Live 480 V copper bars cross the middle of a transfer switch, 25.5 mm in front of an earthed steel deck. A loose M8 bolt, 30 mm long, could lodge between them and cause a short circuit. An insulating layer on the deck is to prevent that. Measure x across and y up from the switch's middle.

- The bars cover x −121 to 216.
- The deck has a window of 400 × 340 mm, centred at x 22, y 0. It must be covered too.
- Moulded contact blocks stand on the deck from y ±186 outward. They are open underneath: only ribs between the bars reach the deck, and leave at least 90 mm free for each bar.
- The bars, centred at x −95, 0, 95 and 190, run on under the blocks, up to y 209 and down to y −419. Bolt heads under them at y ±197 are 18.2 mm from the deck, which is steel there up to further windows. These reach from y ±206 to ±380 and from x −127.5 to 222.5.
- Below the lower of these windows the deck is steel again, down to its edge at y −432. The bars' cable lugs hang over it, and the tips of their bolts are 12.5 mm from the steel.
- The deck's side walls are at x −270.5 and 259.5.
- M8 fixing studs at (−205, 90) and (243, 90) have washers of 18 mm, which must seat on the steel to earth it.
- At least 9.5 mm of air stays between the bars and anything on the deck.
- Dry indoor air; 600 a year.

A bolt of 30 mm can bridge a gap of 25.5 mm, so the steel needs a cover that metal can't touch through. The air gap still does the normal insulating, and a thin sheet is enough. I use vulcanised fibre of 0.8 mm, which is tough against a bolt's edge and leaves 24.7 mm of air under the bars.

The shape is flat with plain holes and slots, so a steel-rule die cuts it in one stroke.

The main rectangle's length of 368 mm comes from the contact blocks, which stand 372 mm apart: 2 mm stay free at each end. Over the window's upper and lower edges it still laps 184 − 170 = 14 mm onto the deck, where it can be glued. The width of 510 mm reaches well past the bars on both sides and ends 4.5 mm short of the nearer side wall.

Alone, this rectangle stops too soon. Under the blocks, 206 − 184 = 22 mm of deck stays bare below the bars at each end, and a loose bolt can still bridge the 18.2 mm between a bolt head and the steel. It can also reach from an outer bar's edge to the steel beside the further windows, which is √(6.5² + 25.5²) = 26.3 mm away. So the sheet has four tongues at each end, 86 mm wide and centred on the bars. They reach up to y 230, and down to a strip under the cable lugs. They pass the blocks' ribs with 2 mm to spare and leave 17.4 mm of air under the bolt heads. From a bar's edge to the bare steel beside a tongue it is √(17² + 25.5²) = 30.6 mm, just more than the bolt's length. The sheet is laid before the blocks, whose ribs then come down between the tongues.

The strip joins the lower tongues and guards the steel under the lugs. It covers x −180 to 255 and y −383 to −437, which is 5 mm past the deck's edge, because the lugs hang out over that edge too. Its holes clear the cable-tie mounts by 1 mm, and its slots clear the barriers between the lugs by 2 mm. At 0.8 mm it leaves 12.5 − 0.8 = 11.7 mm of air under the lugs' bolts.

Two holes of 20 mm, and a third in the strip for the stud at (243, −395), clear the 18 mm washers by 1 mm all round. The nuts therefore clamp on steel, and the earth path doesn't depend on the fibre.

The sheet can't guard the nuts themselves, and the two at x 243 are within a loose bolt's reach. With its washer, a nut stands 8.8 mm above the deck. The one at y 90 is 243 − 6.5 − 216 = 20.5 mm beside the outer bar and 25.5 − 8.8 = 16.7 mm below it, so the gap is √(20.5² + 16.7²) = 26.4 mm. The one at y −395 is nearer still to the bar's lug. Both need a push-on plastic cap that covers nut, washer and stud.

The part in CadQuery (millimetres):

```python
"""Deck insulator."""

import cadquery as cq

BASE_STUDS = [(x, y) for x, end in ((-205, 412), (243, 395)) for y in (-end, 90, end)]
INSULATOR_SIZE, INSULATOR_T = (510, 368), 0.8
TONGUE_SIZE, TONGUES = (86, 620), [(x, -80) for x in (-95, 0, 95, 190)]  # under the bars, between the contact blocks' ribs
STRIP_SIZE, STRIP = (435, 54), (37.5, -410)  # under the cable lugs, and 5 past the deck's edge
MOUNT_HOLE, MOUNTS = (16, 12), [(x, -393) for x in (-160, -47.5, 47.5)]  # cable-tie mounts
BARRIER_SLOT, BARRIERS = (7, 32), [(x, -424) for x in (-142.5, -47.5, 47.5, 142.5)]  # open at the strip's edge

size = INSULATOR_SIZE
t = INSULATOR_T
holes = BASE_STUDS
d = 20
radius = 2

flat = (
    cq.Workplane("XY")
    .rect(*size)
    .extrude(t)
    .pushPoints(TONGUES)
    .rect(*TONGUE_SIZE)
    .extrude(t)
    .pushPoints([STRIP])
    .rect(*STRIP_SIZE)
    .extrude(t)
    .pushPoints(MOUNTS)
    .rect(*MOUNT_HOLE)
    .cutBlind(t)
    .pushPoints(BARRIERS)
    .rect(*BARRIER_SLOT)
    .cutBlind(t)
    .edges("|Z")
    .fillet(radius)
    .faces(">Z")
    .workplane(origin=(0, 0, 0))
    .pushPoints(holes)
    .hole(d)
)

result = flat
```
